Clamps a piston rod to the front plate of a pneumatic slide.

- Rod: M8, its end 7 mm above the floor of the plate's counterbore.
- Counterbore in the aluminium plate: 24 mm across, 7.5 mm deep, with a 9.5 mm hole in its floor.
- The rod settles up to 0.75 mm off the hole's centre before it is clamped, and the nut must still go in.
- Nothing may stand out of the plate, since a gripper is bolted over it.
- Tightening torque 4 N m, from the front only. The rod pulls back with up to 413 N.
- Indoor use; 3,000 a year.

A standard 13 mm hexagon would bear on a rim of under 2 mm round the 9.5 mm hole, and on less at one side with the rod off centre. So the nut is round and wide, and is driven from its face. A slot 4 mm wide and 2.5 mm deep runs right across for a forked key, which straddles the rod's end.

With the rod 0.75 mm off centre, anything over 22.5 mm would touch the wall. I make it 22 mm. At 7 mm thick it ends level with the rod, 0.5 mm below the plate's face, and 4 mm of full thread lies below the slot.

The torque gives about 4 / (0.2 × 0.008) = 2.5 kN of clamp, six times the pull. Over the ring from 9.5 to 21 mm that presses on the aluminium with 9 MPa, so no washer is needed. It is turned and tapped from free-cutting steel bar, slotted on the mill, and zinc plated.

The model, in CadQuery:

```python
"""Coupling nut."""

import cadquery as cq

EDGE = 0.5  # broken edges
M8 = (8, 1.25, 6.8)
NUT_D = 22
NUT_T = 7
NUT_SLOT_W = 4
NUT_SLOT_DEEP = 2.5
NUT_MOUTH = 1.1

nut = (
    cq.Workplane("XY")
    .circle(NUT_D / 2)
    .extrude(NUT_T)
    .faces("|Z")
    .edges()
    .chamfer(EDGE)
    .faces(">Z")
    .workplane()
    .cskHole(M8[0], M8[0] + 2 * NUT_MOUTH, 90)
    .faces("<Z")
    .edges(cq.selectors.RadiusNthSelector(0))
    .chamfer(EDGE)
)

slot = cq.Workplane("XY", origin=(0, 0, NUT_T - NUT_SLOT_DEEP)).box(
    NUT_D + 2, NUT_SLOT_W, NUT_T, centered=(True, True, False)
)

result = nut.cut(slot)
```
